- Closes the front of a live spindle's housing, holds its bearings in and keeps coolant out.
- Datum: housing front face, + outward.
- Housing: 72 bore; M6 threads on a 91 circle at ±43° and ±142°.
- Bearing: outer ring 72 across, front face at -6; pull-out up to 3,000 N.
- Shaft: tapers from 41.5 at -6 to 45 at -2. Seal 45 x 62 x 7, from -4.
- Slinger on the shaft: 63 across, +4.5 to +12.5, then a 76 flange. It turns at 6,000 rpm.
- A coolant nozzle and its screw stand on the housing face from 40.5 off centre, on +y.
- Mounting screws at (±47, ±42), in 20 mm holes, stay reachable.
- Coolant that gets in must run out at any turret angle.
- At overhaul the first bearing's inner ring, 35 bore and about 47 across, must be drawn off rearwards; only this part can reach its front.
- 1,000 a year.

Nearly everything here is round, so the cap is turned from C45 bar, then milled, drilled and blackened. The spigot's end is ground to press the outer ring with 0.02 mm of nip, so the bearings cannot shift. Pull-out puts 750 N on each of four sunk screws.

Inside the spigot a web narrows to 44.5. It clears the tapered shaft but overlaps the bearing's inner ring, so the cap doubles as its puller.

The outer bore is 64, leaving 0.5 mm round the slinger. A 69 mm catch groove round its rear half takes what the slinger throws, and four 2.5 mm radial drains, 90 degrees apart, empty it. An O-ring in the spigot's groove seals the housing.

The plate is 104 across, which carries the screw heads and stays inside the mounting screws. A flat 38 from centre clears the nozzle; a second lies opposite.

The model, in build123d:

```python
"""Front cap."""

from math import cos, dist, radians, sin
from build123d import *

EDGE = 0.5
BREAK = 0.3
G6 = -0.02
THICK = 51
FRONT_ID, FRONT_OD, FRONT_W = FRONT_BEARING = 35, 72, 17  # 7207
ABUTMENT_D = 64
FRONT_SEAL_OD = 62
SHOULDER_Z = 45
SLINGER_D = 63
GAP = 0.5
CAP_D, CAP_T, CAP_FLAT, CAP_BOSS_D, CAP_BOSS_H = 104, 8, 38, 78, 11.5
CAP_CIRCLE = 91
CAP_ANGLES = (43, 142, -142, -43)
CAP_HOLE_D, CAP_HEAD_D, CAP_HEAD_DEPTH = 6.6, 11, 4.3
CAP_NIP = 0.02  # the spigot is ground this much longer than the gauged bore and bearings leave room for
CAP_SPIGOT_Z, CAP_SEAL_Z = SHOULDER_Z - THICK - CAP_NIP, -4
CAP_WEB_D, CAP_WEB_Z = 44.5, CAP_SPIGOT_Z + 0.3  # at a seal change the web draws the first bearing off by its inner ring
CATCH_D, CATCH_Z, CATCH_W = CAP_CATCH = 69, 2, 6.5  # takes what the slinger throws off
CAP_DRAIN_Z = 3.5
DRAIN_D = 2.5


def polar(diameter, angles):
    return [(diameter / 2 * cos(radians(a)), diameter / 2 * sin(radians(a))) for a in angles]


CAP_SCREWS = polar(CAP_CIRCLE, CAP_ANGLES)
CAP_DRAINS = [(0, CAP_FLAT), (CAP_D / 2, 0), (0, -CAP_FLAT), (-CAP_D / 2, 0)]
CAP_OUT = [(FRONT_OD + G6, CAP_SPIGOT_Z, BREAK), (FRONT_OD + G6, 0), (CAP_D, 0, BREAK), (CAP_D, CAP_T, BREAK),
           (CAP_BOSS_D, CAP_T), (CAP_BOSS_D, CAP_BOSS_H, 1.5)]
CAP_IN = [(ABUTMENT_D, CAP_SPIGOT_Z), (ABUTMENT_D, CAP_WEB_Z), (CAP_WEB_D, CAP_WEB_Z), (CAP_WEB_D, CAP_SEAL_Z),
          (FRONT_SEAL_OD, CAP_SEAL_Z), (FRONT_SEAL_OD, CATCH_Z, EDGE), (SLINGER_D + 2 * GAP, CATCH_Z),
          (SLINGER_D + 2 * GAP, CAP_BOSS_H, BREAK)]
CAP_GROOVE, CAP_RELIEF = (69.6, -4.7, 2.1), (FRONT_OD - 0.5, -1.5, 1.5)


def chamfered(outline):
    """The (radius, z) corners of an outline, with its chamfers cut."""
    corners = [(d / 2, z) for d, z, *_ in outline]
    points = []
    for i, (r, z) in enumerate(corners):
        if len(outline[i]) == 2:
            points.append((r, z))
            continue
        for other in (corners[i - 1], corners[(i + 1) % len(corners)]):
            share = outline[i][2] / dist((r, z), other)
            points.append((r + (other[0] - r) * share, z + (other[1] - z) * share))
    return points


def section(outside, inside):
    """The half section between two outlines."""
    with BuildSketch(Plane.XZ) as sketch:
        Polygon(*chamfered(outside + inside[::-1]), align=None)
    return sketch.sketch.face()


def cut_grooves(grooves, open_to):
    for root, z, width in grooves:
        small, large = sorted((root, open_to))
        revolve(section([(large, z), (large, z + width)], [(small, z), (small, z + width)]), Axis.Z, mode=Mode.SUBTRACT)


with BuildPart() as cap:
    revolve(section(CAP_OUT, CAP_IN), Axis.Z)
    cut_grooves([CAP_GROOVE, CAP_RELIEF], FRONT_OD)
    cut_grooves([CAP_CATCH], SLINGER_D)
    Box(2 * CAP_D, 2 * CAP_FLAT, CAP_D, mode=Mode.INTERSECT)
    with Locations((0, 0, CAP_T)), Locations(*CAP_SCREWS):
        CounterBoreHole(CAP_HOLE_D / 2, CAP_HEAD_D / 2, CAP_HEAD_DEPTH)
    with Locations(*[Plane((x, y, CAP_DRAIN_Z), z_dir=(x, y, 0)) for x, y in CAP_DRAINS]):
        CounterSinkHole(DRAIN_D / 2, DRAIN_D / 2 + BREAK, CAP_FLAT, 90)

result = cap.part
```
